Six arms leave the body of a spraying drone through notches in its 3 mm plastic wall. Each notch needs closing round its arm against rain and pesticide drift.

Datum is the arm's axis. The notch has a round bottom of 37 mm diameter. Its sides run upward, each leaning out 3°, to the wall's rim 21 mm above the axis. There a foam gasket under the canopy presses down and closes the top.

The arm is an eight-sided aluminium tube: 30 mm over the flats, flats 15 mm long joined at 45°, corners rounded 2 mm. Seen from outside, it is turned 7° anticlockwise about its axis.

The tube is clamped elsewhere and doesn't move. The seal goes on over the tube's end before the arm is laid into the notch from above. Outside the wall there is free room up to 18.5 mm above the axis; from there up, the canopy's skirt hangs about 1 mm outside the wall. 12,000 a year.

The seal must fill the notch, grip the tube and meet the gasket, all with static joints, so plain squeeze is enough. EPDM stands sun and weather, and a two-plate mould presses the shape in one go.

The body is 3 mm thick like the wall, and follows the notch with 0.4 mm extra all round: 37.8 mm at the round bottom, with the same 3° sides. Because these lean, the seal wedges in as the arm comes down and doesn't scrape. Its top is flat at 21 mm, level with the rim, so that the gasket runs across without a step.

The hole is the tube's own octagon, turned 7° and set in 0.3 mm on every side, so it stretches on. To give that lip more length on the tube I add a round bead on the outer face, 2 mm deep and 36.4 mm across, with its edge rounded 1 mm. It lies just inside the notch's width, so it can't foul the wall. Its top is 18.2 mm above the axis, or almost 18.5 mm once the tube has stretched it, so it just passes under the canopy's skirt.

The model, in CadQuery:

```python
"""Arm seal."""

import math
import cadquery as cq

ROLL = 7
OCT = 30
OCT_FLAT = 15
OCT_CORNER = 2
HUB_TOP = 21
SEAL_D, SEAL_T, BEAD, SEAL_SQUEEZE = 37, 3, 2, 0.4
SEAL_LEAN = 3  # degrees that each side of the notch leans out; the seal's sides lean alike


def sin(a):
    return math.sin(math.radians(a))


def cos(a):
    return math.cos(math.radians(a))


def tan(a):
    return math.tan(math.radians(a))


def octagon(across, flat):
    a, f = across / 2, flat / 2
    return [(a, -f), (a, f), (f, a), (-f, a), (-a, f), (-a, -f), (-f, -a), (f, -a)]


def u_shape(d, top, lean):
    """A half circle whose sides run on upward, leaning apart."""
    x, y = d / 2 * cos(lean), -d / 2 * sin(lean)
    wide = d / 2 / cos(lean) + top * tan(lean)
    return (
        cq.Workplane("XY")
        .moveTo(-x, y)
        .threePointArc((0, -d / 2), (x, y))
        .lineTo(wide, top)
        .lineTo(-wide, top)
        .close()
    )


def make_arm_seal():
    seal = u_shape(SEAL_D + 2 * SEAL_SQUEEZE, HUB_TOP, SEAL_LEAN).extrude(SEAL_T)
    bead = (
        cq.Workplane("XY")
        .workplane(offset=SEAL_T)
        .circle(SEAL_D / 2 - 0.3)
        .extrude(BEAD)
        .faces(">Z")
        .edges()
        .fillet(1)
    )
    opening = (
        cq.Workplane("XY")
        .polyline(octagon(OCT, OCT_FLAT))
        .close()
        .offset2D(-0.3)
        .extrude(SEAL_T + BEAD)
        .edges("|Z")
        .fillet(OCT_CORNER)
        .rotate((0, 0, 0), (0, 0, 1), ROLL)
    )
    return seal.union(bead).cut(opening)


result = make_arm_seal()
```
